Design the front cover of a greenhouse vehicle. It closes the space before the hull's end wall and carries a camera.

- Datum: hull end at y = 0, forward is -y, z from the ground.
- Hull: 429 mm wide. On each side an ear reaches 22 mm forward, with M5 threads at y = -11, z = 420 and 510, screwed from outside.
- The hull's top plate has its underside at z = 552 and ends at y = 0.
- Camera guard: a flat foot at y = -165, 126 mm wide and 48 mm high with round ends, centred at x = 0, z = 510. A bracket 68 mm wide hangs below it to z = 420, and under z = 447 it reaches back to y = -155. Its two 2.9 mm screws come from behind, at (x, z) = (-36, 528) and (36, 492). The camera's 5 mm cable passes at x = 12, z = 510, through a 16 mm hole without a grommet, which also lets its plug through.
- Loads: the small camera and guard, and knocks from plants and hands.
- Sun, humidity, splashes.
- 40 a year.

This is a large, lightly loaded shell, and forty a year can't repay an injection mould. Vacuum forming needs only one simple mould. ASA keeps its colour and toughness in sunlight.

The shape must leave that mould. The sides lean in by about 1°, the top falls towards the front, and the underside rises from z = 330 at the rim to 465 at the tip. This slope also lifts the nose clear of things on the ground. Front corners of 90 mm and edges of 8 mm keep the sheet from thinning sharply. The wall is drawn at 3 mm. The shell has about 2.4 times the area of its mouth, and the sheet thins by as much on average, so it must start at about 7 mm; a 3 mm sheet would end near 1.3 mm.

At the rim the shell is 438 mm wide outside, which leaves 1.5 mm a side over the hull's ears at the rim, and about 1 mm at their tips, as the sides lean in. That room is for paint and forming error: a shell of 436 mm would leave less than 0.1 mm at the tips, and could jam on the ears. The screws draw the sides in onto the ears. Its top stays 3 mm below the plate. The four side holes are 6.6 mm for M5 screws, which allows for forming error and heat. The front stays flat where the guard sits, save for the guard's top 2 mm, and has its two screw holes and the cable hole.

CAD program (CadQuery, mm):

```python
"""Front nose."""

import math
import cadquery as cq

DECK_Z = 760
DECK_THICK = 4
BOX_GROMMET = (5, 16, 5)
TUBE_HEIGHT = 20
PROFILE = 30
BEAM_HEIGHT = 60
TUBE_Z = DECK_Z - DECK_THICK - TUBE_HEIGHT
BEAM_Z = TUBE_Z - 2 * PROFILE - BEAM_HEIGHT
TOP_Z = BEAM_Z - 2 * PROFILE
HULL_THICK = 4
GASKET_GAP = 2
PLATE_Z = TOP_Z - HULL_THICK
HULL_TOP = PLATE_Z - GASKET_GAP
NOSE_HALF, NOSE_WALL, NOSE_GAP, NOSE_EDGE, NOSE_CORNER, NOSE_SCREW_ZS, EAR = 219, 3, 0.5, 8, 90, (420, 510), 22  # the half width leaves 1 mm a side at the ears' tips
FRONT_NOSE, FRONT_CHIN_Z, FRONT_BOTTOM_Z = 165, 465, 330
GUARD_Z = 510
GUARD_CAMERA_X = 12
GUARD_SCREWS = [(-36, 18), (36, -18)]
CLEAR = {2.5: 2.9, 3: 3.4, 4: 4.5, 5: 5.5, 6: 6.6, 8: 9}

NOSE_TOP = HULL_TOP - 1


def nose_core():
    """The cover's body, running on past its rim, NOSE_EDGE inside its skin."""
    length, half, lean = FRONT_NOSE - NOSE_EDGE, NOSE_HALF - NOSE_EDGE, 0.02
    back, front = half + 20 * lean, half - length * lean
    plan = (
        cq.Sketch()
        .polygon([(-back, 20), (-front, -length), (front, -length), (back, 20), (-back, 20)])
        .vertices("<Y")
        .fillet(NOSE_CORNER - NOSE_EDGE)
    )
    chin = (FRONT_CHIN_Z - FRONT_BOTTOM_Z) / FRONT_NOSE

    def top(y):
        return NOSE_TOP + 0.06 * y - NOSE_EDGE * math.hypot(0.06, 1)

    def bottom(y):
        return FRONT_BOTTOM_Z - chin * y + NOSE_EDGE * math.hypot(chin, 1)

    side = (
        cq.Workplane("YZ")
        .polyline([(-200, bottom(-200)), (50, bottom(50)), (50, top(50)), (-200, top(-200))])
        .close()
        .extrude(NOSE_HALF + 50, both=True)
    )
    return cq.Workplane("XY").placeSketch(plan).extrude(TOP_Z + 50).intersect(side)


def grown(body, amount):
    """The solid within a body's skin moved out by the amount, with round edges."""
    shells = body.solids().shell(amount).val().Shells()
    skin = max(shells, key=lambda s: s.Area())
    return cq.Workplane(obj=cq.Solid.makeSolid(skin))


core = nose_core()
nose = grown(core, NOSE_EDGE).cut(grown(core, NOSE_EDGE - NOSE_WALL))

# the rim
nose = nose.cut(
    cq.Workplane("XZ", origin=(0, -NOSE_GAP, 0))
    .rect(4 * NOSE_HALF, 4 * TOP_Z)
    .extrude(-60)
)

# the camera guard's holes
guard = cq.Workplane("XZ", origin=(0, -FRONT_NOSE, GUARD_Z))
nose = nose.cut(guard.center(GUARD_CAMERA_X, 0).circle(BOX_GROMMET[1] / 2).extrude(-(NOSE_WALL + 1)))
nose = nose.cut(
    cq.Workplane("XZ", origin=(0, -FRONT_NOSE, GUARD_Z))
    .pushPoints(GUARD_SCREWS)
    .circle(CLEAR[3] / 2)
    .extrude(-(NOSE_WALL + 1))
)

# the screw holes at the ears, through both sides
nose = nose.cut(
    cq.Workplane("YZ")
    .pushPoints([(-EAR / 2, z) for z in NOSE_SCREW_ZS])
    .circle(6.6 / 2)
    .extrude(NOSE_HALF, both=True)
)

result = nose
```
